Foam floats are screwed to the 5 mm deck of an underwater vehicle, and this part stands in a 13 mm hole through the foam. It fastens the deck to what lies below, in most places an M6 thread 13 mm deep, in a few a lock nut. Its top, 55 mm above the deck, must lie level with the foam's seat and take an M6 screw, with an 18 mm washer or a rail bracket under its head. Tightening that screw must not crush the foam. Fitters install it by hand and remove it for repairs. Sea water; 1,100 a year.

The clamping force should pass through metal, so the post is a solid spacer: the washer or bracket lands on its top just as it touches the foam. I turn it from 10 mm 316 bar, which needs little cutting, and passivate it.

An M6 stud, 16 long, is turned on the lower end. It crosses the 5 mm deck and leaves 11 mm for the thread or nut below. The shoulder round it clamps the deck, so one part does two jobs. The last 3 mm of thread next to the shoulder are left as run-out, inside the deck.

The top has an M6 thread 13 deep. A 4 mm cross hole, 24 below the top, takes a tommy bar for tightening before the float goes on. It lies 5 mm below the end of the drilled hole, so it doesn't break into it. With 1.5 mm of room all round, the post forgives the foam's casting tolerance.

CAD program (CadQuery, mm):

```python
"""Short post."""

import cadquery as cq

PITCH = {3: 0.5, 4: 0.7, 5: 0.8, 6: 1, 8: 1.25, 10: 1.5, 16: 2}
TAP_DRILL = {3: 2.5, 4: 3.3, 5: 4.2, 6: 5, 8: 6.8, 10: 8.5, 16: 14}
DRILL_POINT = 0.182  # length of a 140 degree point over its diameter

SHORT_POST = 55
POST_D = 10
POST_STUD = 16


def tapped(m, top, thread):
    """A blind tapped hole down from z = top, its thread at the major diameter, with its drill point."""
    d = TAP_DRILL[m]
    depth = thread + 3 * PITCH[m]
    return (
        cq.Workplane("XZ", origin=(0, 0, top))
        .polyline([(0, 0), (m / 2, 0), (m / 2, -thread), (d / 2, -thread), (d / 2, -depth), (0, -depth - DRILL_POINT * d)])
        .close()
        .revolve(360, (0, 0), (0, 1))
    )


height = SHORT_POST

post = cq.Workplane("XY").circle(POST_D / 2).extrude(height).faces(">Z").edges().chamfer(0.4)
stud = cq.Workplane("XY").circle(3).extrude(-POST_STUD).faces("<Z").edges().chamfer(0.7)

# the cross hole takes a tommy bar
cross_hole = cq.Workplane("YZ", origin=(0, 0, height - 24)).circle(4 / 2).extrude(POST_D, both=True)

result = post.union(stud).cut(tapped(6, height, 13)).cut(cross_hole)
```
